The robot's electrics should go in and out of the hull as one unit. Design what carries them; one robot needs one, 60 a year.

It rests on two rails with M5 threads at x = ±99, y = ±88. The hull is 230 mm wide inside, but the opening above is 214 mm. Two motors lie below, one under each half, their tops 5 mm under the rails' top face.

Units on top, each with two M4 threads in its foot:
- motor controller, at (54, -81) and (54, -11)
- computer, at (54, 11) and (54, 81)
- contactor, at (-68, 48) and (-68, 84)
- fuse block, at (-16, 42) and (-16, 90)

A circuit board stands on M3 standoffs at x = -89 and 5, y = -98 and 22. The four units weigh 1.6 kg together. The hull is dry inside, but the robot shakes.

With 1.6 kg of units and a dry room, a flat plate is enough. I cut it by laser from 3 mm 5052-H32 and leave it bare. There are no bends: a flange turned down would come close to the motors, and one turned up would take room from the units.

It is 210 mm square, which leaves 2 mm on each side in the 214 mm opening, so it comes straight up with everything mounted. The corners are rounded to 6 mm.

Every hole is a plain clearance hole: four of 5.5 mm for the rails, eight of 4.5 mm for the units and four of 3.4 mm for the board. The units are screwed from below with button heads. An M4 head stands 2.2 mm down, inside the 5 mm above the motors. No threads have to be cut in thin sheet, and the laser finishes the part in one go.

The part in CadQuery (millimetres):

```python
"""Tray. Carries the electrics"""

import cadquery as cq

CLEAR = {3: 3.4, 4: 4.5, 5: 5.5, 6: 6.6, 8: 9, 10: 11, 12: 13.5}
TRAY_HALF = 105
TRAY_T = 3
TRAY_SCREW = (99, 88)
BOARD_HOLES = (47, 60)
BOARD_AT = (-42, -38)
TRAY_UNITS = {"Traction controller": ((54, -46), (78, 86, 34)), "Computer": ((54, 46), (78, 86, 44)),
              "Contactor": ((-68, 66), (44, 52, 60)), "Main fuse": ((-16, 66), (48, 64, 30))}  # place, size


def corners(x, y, centre=(0, 0)):
    return [(centre[0] + a * x, centre[1] + b * y) for a in (-1, 1) for b in (-1, 1)]


def unit_screws(size):
    return [(0, y) for y in (8 - size[1] / 2, size[1] / 2 - 8)]


def tray_unit_screws():
    return [(at[0] + x, at[1] + y) for at, size in TRAY_UNITS.values() for x, y in unit_screws(size)]


result = (
    cq.Workplane("XY")
    .rect(2 * TRAY_HALF, 2 * TRAY_HALF)
    .extrude(-TRAY_T)
    .edges("|Z")
    .fillet(6)
    .pushPoints(corners(*TRAY_SCREW))
    .hole(CLEAR[5])
    .pushPoints(tray_unit_screws())
    .hole(CLEAR[4])
    .pushPoints(corners(*BOARD_HOLES, BOARD_AT))
    .hole(CLEAR[3])
)
```
